Design the support inside the robot's head, 3,000 a year. The datum is on the top deck's upper face, straight above the middle of the wheels' axle; x is across, y rearward, z up.

- Deck: M4 nuts at x ±100, y -162 and x ±35, y 124.
- Touchscreen, 780 g: its seat tilts 28 degrees, falling forward, through y -74, z 79. M3 threads on 200 x 100 mm; a lump of 140 x 64 mm stands 16 mm out of its back.
- Head cap: bosses on the same plane at 270 x 100 mm, screwed from below with 4.2 mm tapping screws.
- Light strip: lugs at z 113, x ±80, y 100, with M4 screws from above. A small camera sits there too, M3 at x ±14, y 85.
- Rear face at y 112: speakers with 40 mm bodies at x ±78, z 42, M3 at two opposite corners of a 42 mm square; ball-stud grommets of 10 mm at x ±72, z 79; a light board, M3 at x ±60, z 99.

Two more cameras sit in front, and their cables come in at x ±30, z 21. The cables of the touchscreen and all three cameras leave through the rear at z 22, within x ±25. The stop button's inner end stands 5 mm behind the rear face, at z 70. Someone may lean on the screen with 100 N.

Everything sits on three planes above one deck: a slope, a flat top and a rear face. One folded strip gives all three and its own feet, so I laser-cut it from 2 mm DC01 and make five bends. Zinc plating is enough indoors.

The strip is 220 mm wide. Only the slope widens to 290 mm, to reach the cap's outer screws. A window of 160 x 80 mm clears the lump behind the screen.

The slope's upper bend has no wall under it, so slope and flat top bend together over the 260 mm between the front and rear walls. With 100 N down on the middle of the screen, 74 mm from the front wall, the rear wall bears 28 N. If the walls don't keep the ends from turning, the moment at the screen's upper screws, 142 mm from the rear wall, is about 4 N m. Beside the window 130 mm of width is left, with a section modulus of 87 mm³, so the stress is about 46 MPa. That is a third of the 140 MPa at which the softest DC01 yields.

The rear wall has an 84 x 78 mm opening for the cables of screen and cameras, which also leaves room in front of the stop button's inner end, and a slot in front and a hole in the top pass the cameras' cables. Clinch nuts take the screws of light strip, camera, speakers and light board, because 2 mm of sheet holds too few threads.

The part in build123d (millimetres):

```python
"""Screen bridge. Here z counts from the floor: the brief's datum, the top deck's upper face, lies at z 933."""

import math
from build123d import *

SIDES = (-1, 1)
UP = (0, 0, 1)
FRONT = (0, -1, 0)
REAR = (0, 1, 0)
CLEAR = {3: 3.4, 4: 4.5, 5: 5.5, 6: 6.6}  # clearance holes, ISO 273 medium
BODY_ROWS = [
    (-270, 20, 264, 20, 221, 220, -20, 60, 0.84, 0.88),
    (-272, 100, 270, 100, 225, 224, -20, 60, 0.84, 0.88),
    (-273, 255, 273, 255, 228, 226, -20, 60, 0.85, 0.88),
    (-271, 420, 272, 420, 229.5, 228, -20, 60, 0.85, 0.88),
    (-266, 590, 265, 590, 229.5, 228, -20, 60, 0.85, 0.89),
    (-258, 750, 252, 750, 229, 227, -35, 60, 0.83, 0.89),
    (-249, 834, 242, 842, 227, 224, -38, 60, 0.81, 0.89),
    (-246.5, 850, 231, 860, 226, 217, -41, 45, 0.80, 0.90),  # shoulder
    (-243.5, 866, 210, 876, 224, 208, -46, 25, 0.79, 0.91),
    (-239, 886, 198, 898, 221, 205, -54, 10, 0.78, 0.91),  # neck
    (-228, 922, 176, 965, 213, 198, -72, -20, 0.76, 0.90),
    (-217, 945, 154, 1028, 205, 192, -70, -20, 0.76, 0.89),  # light strip
    (-211, 953, 149, 1051, 200, 192, -68, -20, 0.76, 0.89),
    (-203, 962, 126, 1069, 195, 188, -68, -30, 0.77, 0.87),  # crown
    (-192, 970, 72, 1080, 188, 183, -72, -45, 0.79, 0.85),
    (-180, 974, 17, 1079, 180, 179, -88, -68, 0.82, 0.83),
]
PANEL_TILT = math.degrees(math.atan2(BODY_ROWS[-1][3] - BODY_ROWS[-1][1], BODY_ROWS[-1][2] - BODY_ROWS[-1][0]))
PANEL_THICK = 2
SCREEN_BODY = (235, 152, 14)
TOP_WINDOW_AT = (0, 85, 1077.5)
STUD_AT = (72, 1012)
STUD_HOLE = 10
DECK_THICK = 3
TOP_DECK_Z = 930
LIGHT_BOARD, LIGHT_BOARD_Z = (180, 16), 1032
BRIDGE_Y, BRIDGE_TOP, BRIDGE_THICK, BRIDGE_HALF = (-148, 112), 1046, 2, (145, 110)
SCREEN_HOLES, CAP_HOLES, STRIP_LUG = (200, 100), (270, 100), (80, 100)
SPEAKER_AT, SPEAKER_HOLES = (78, 975), 42
CAMERA_WAY_Z = 955
CEILING_WAY_Y = 50
BRIDGE_WINDOW = (84, 78, 985)  # width, height, z
CLINCH_HOLE = {3: 4.2, 4: 5.4, 6: 8.7}


def spot(x, y, z, way=UP):
    """A plane at a point; its z is the way from which a screw or piece comes."""
    return Plane((x, y, z), x_dir=(1, 0, 0) if way[0] == 0 else (-way[1], way[0], 0), z_dir=way)


def both(*points):
    return [(side * x, y) for side in SIDES for x, y in points]


def corners(wide, high, x=0, y=0):
    return [(x + i * wide / 2, y + j * high / 2) for i in SIDES for j in SIDES]


def slope(angle):
    return math.tan(math.radians(angle))


def board_holes(size):
    return corners(size[0] - 10, size[1] - 10) if size[1] > 20 else both((size[0] / 2 - 30, 0))


PANEL = Plane(Pos(0, (BODY_ROWS[-1][0] + BODY_ROWS[-1][2]) / 2, (BODY_ROWS[-1][1] + BODY_ROWS[-1][3]) / 2) * Rot(X=PANEL_TILT))
SCREEN_SEAT = PANEL.offset(-PANEL_THICK - SCREEN_BODY[2])
BRIDGE_SCREWS = both((100, BRIDGE_Y[0] - 14), (35, BRIDGE_Y[1] + 12))
SPEAKER_SCREWS = [(x + k * SPEAKER_HOLES / 2, z + k * SPEAKER_HOLES / 2) for x, z in both(SPEAKER_AT) for k in SIDES]
LIGHT_BOARD_SCREWS = [(x, LIGHT_BOARD_Z) for x, _ in board_holes(LIGHT_BOARD)]
TOP_CAMERA_SCREWS = both((14, TOP_WINDOW_AT[1]))


def outline(points, radius=0):
    """A face from corners; a corner's own radius may stand third."""
    face = Face(Wire.make_polygon([p[:2] for p in points]))
    for p in points:
        if r := p[2] if len(p) > 2 else radius:
            face = face.fillet_2d(r, [face.vertices().sort_by_distance((*p[:2], 0))[0]])
    return face if face.normal_at().Z > 0 else -face


def prism(plane, points, low, high, radius=0, mode=Mode.ADD):
    return extrude(plane.offset(low) * outline(points, radius), high - low, dir=plane.z_dir, mode=mode)


def block(plane, wide, high, low, top, radius=0, at=((0, 0),), mode=Mode.ADD):
    with BuildSketch(plane.offset(low)) as plan:
        with Locations(*at):
            if 2 * radius >= min(wide, high):
                SlotOverall(max(wide, high), min(wide, high), rotation=90 * (high > wide))
            elif radius:
                RectangleRounded(wide, high, radius)
            else:
                Rectangle(wide, high)
    return extrude(plan.sketch, top - low, dir=plane.z_dir, mode=mode)


def rounds(plane, d, low, high, at=((0, 0),), mode=Mode.ADD):
    with BuildSketch(plane.offset(low)) as plan:
        with Locations(*at):
            Circle(d / 2)
    return extrude(plan.sketch, high - low, dir=plane.z_dir, mode=mode)


def holes(plane, d, low, high, at=((0, 0),)):
    rounds(plane, d, low, high, at, Mode.SUBTRACT)


def fold(plane, path, thick, low, high, radius=None):
    """Sheet to the left of a path, bent at a radius of its thickness unless one is given."""
    points, r = [Vector(*p) for p in path], radius or thick
    ways = [(b - a).normalized() for a, b in zip(points, points[1:])]
    near, far = [], []
    for p, a, b in zip(points, ways[:1] + ways, ways + ways[-1:]):
        turn, q = a.cross(b).Z, p + Vector(UP).cross(a + b) * (thick / (1 + a.dot(b)))
        radii = (r + thick, r) if turn > 0.01 else (r, r + thick) if turn < -0.01 else (0, 0)
        near.append((p.X, p.Y, radii[0]))
        far.append((q.X, q.Y, radii[1]))
    prism(plane, near + far[::-1], low, high)


def on_slope(y=None, z=None):
    """The point of the screen's seat that has this y or z."""
    origin = SCREEN_SEAT.origin
    return (y, origin.Z + (y - origin.Y) * slope(PANEL_TILT)) if z is None else (origin.Y + (z - origin.Z) / slope(PANEL_TILT), z)


(front, rear), t, foot = BRIDGE_Y, BRIDGE_THICK, TOP_DECK_Z + DECK_THICK + BRIDGE_THICK
knee, wall = on_slope(z=BRIDGE_TOP), spot(0, rear, 0, FRONT)
with BuildPart() as bridge:
    fold(Plane.YZ, [(rear + 20, foot), (rear, foot), (rear, BRIDGE_TOP), knee, on_slope(front), (front, foot), (front - 22, foot)], t,
         -BRIDGE_HALF[1], BRIDGE_HALF[1])
    block(SCREEN_SEAT, 2 * BRIDGE_HALF[0], CAP_HOLES[1] + 20, -t, 0, 8)
    block(SCREEN_SEAT, 160, 80, -t, 0, 10, mode=Mode.SUBTRACT)
    holes(SCREEN_SEAT, CLEAR[3], -t, 0, corners(*SCREEN_HOLES))
    holes(SCREEN_SEAT, CLEAR[4], -t, 0, corners(*CAP_HOLES))
    holes(Plane.XY, CLEAR[4], foot - t, foot, BRIDGE_SCREWS)
    holes(Plane.XY, CLINCH_HOLE[4], BRIDGE_TOP - t, BRIDGE_TOP, both(STRIP_LUG))
    holes(Plane.XY, CLINCH_HOLE[3], BRIDGE_TOP - t, BRIDGE_TOP, TOP_CAMERA_SCREWS)
    block(wall, *BRIDGE_WINDOW[:2], 0, t, 8, [(0, BRIDGE_WINDOW[2])], Mode.SUBTRACT)  # stop button and cables
    block(spot(0, front, CAMERA_WAY_Z, REAR), 80, 14, 0, t, 7, mode=Mode.SUBTRACT)  # the cameras' cables
    holes(Plane.XY, 12, BRIDGE_TOP - t, BRIDGE_TOP, [(0, CEILING_WAY_Y)])
    holes(wall, 42, 0, t, both(SPEAKER_AT))
    holes(wall, STUD_HOLE, 0, t, both(STUD_AT))
    holes(wall, CLINCH_HOLE[3], 0, t, SPEAKER_SCREWS + LIGHT_BOARD_SCREWS)

result = bridge.part
```
